Fingers push on this short handle to tighten a lamp's joint, with up to 60 N at the tip; it shows, in polished nickel, and three per lamp make 6,000 a year. It stands radially in a 15 mm brass hub, in a 5.95 mm hole that runs 10.5 mm inward from an 8.1 mm spot face lying 6 mm from the hub's axis, with a 0.5 mm countersink at the hole's mouth. The joint needs about 2.2 N m of turning at most in normal use, which should feel like less than 55 N at a finger placed 4 mm short of the tip, and the pin has to stay in without a visible fastening.

For 2.2 N m at under 55 N, the finger must push at least 40 mm from the axis. I put the tip at 51 mm, so the finger acts at 47 mm and needs 47 N.

The pin is turned from 8 mm brass C360 bar, so the visible part keeps the stock diameter. It is 45 mm long from shoulder to tip, with a 1 mm radius at the end for the finger.

A knurled foot, 6 mm across and 10 mm long, presses into the hub until the shoulder seats in the spot face, and nothing of the fastening shows. The foot is the weak section: 60 N × 45 mm on 21.2 mm³ is 127 MPa, which half-hard brass carries. A 0.4 mm radius eases the corner at the shoulder and fits inside the hole's countersink. A 0.5 mm chamfer starts the foot straight.

The model, in CadQuery:

```python
"""Lever pin: z = 0 is the shoulder, 6 mm out from the hub's axis, and +z runs to the tip; LEVER_L counts from that axis."""

import cadquery as cq

EDGE_R = 1
LEVER_D, LEVER_L = 8, 51
FOOT_D = 6
FOOT_L = 10
FOOT_R = 0.4
LEVER_SHOULDER = 6
LEVER_LEAD = 0.5

pin = (
    cq.Workplane("XY")
    .circle(LEVER_D / 2)
    .extrude(LEVER_L - LEVER_SHOULDER)
    .faces(">Z")
    .edges()
    .fillet(EDGE_R)
)
pin = pin.union(cq.Workplane("XY").circle(FOOT_D / 2).extrude(-FOOT_L))

# the inner corner where the foot meets the shoulder
r = (FOOT_D + LEVER_D) / 4
pin = pin.edges(
    cq.selectors.BoxSelector((-r, -r, -1), (r, r, 1), boundingbox=True)
).fillet(FOOT_R)
pin = pin.faces("<Z").edges().chamfer(LEVER_LEAD)

result = pin
```
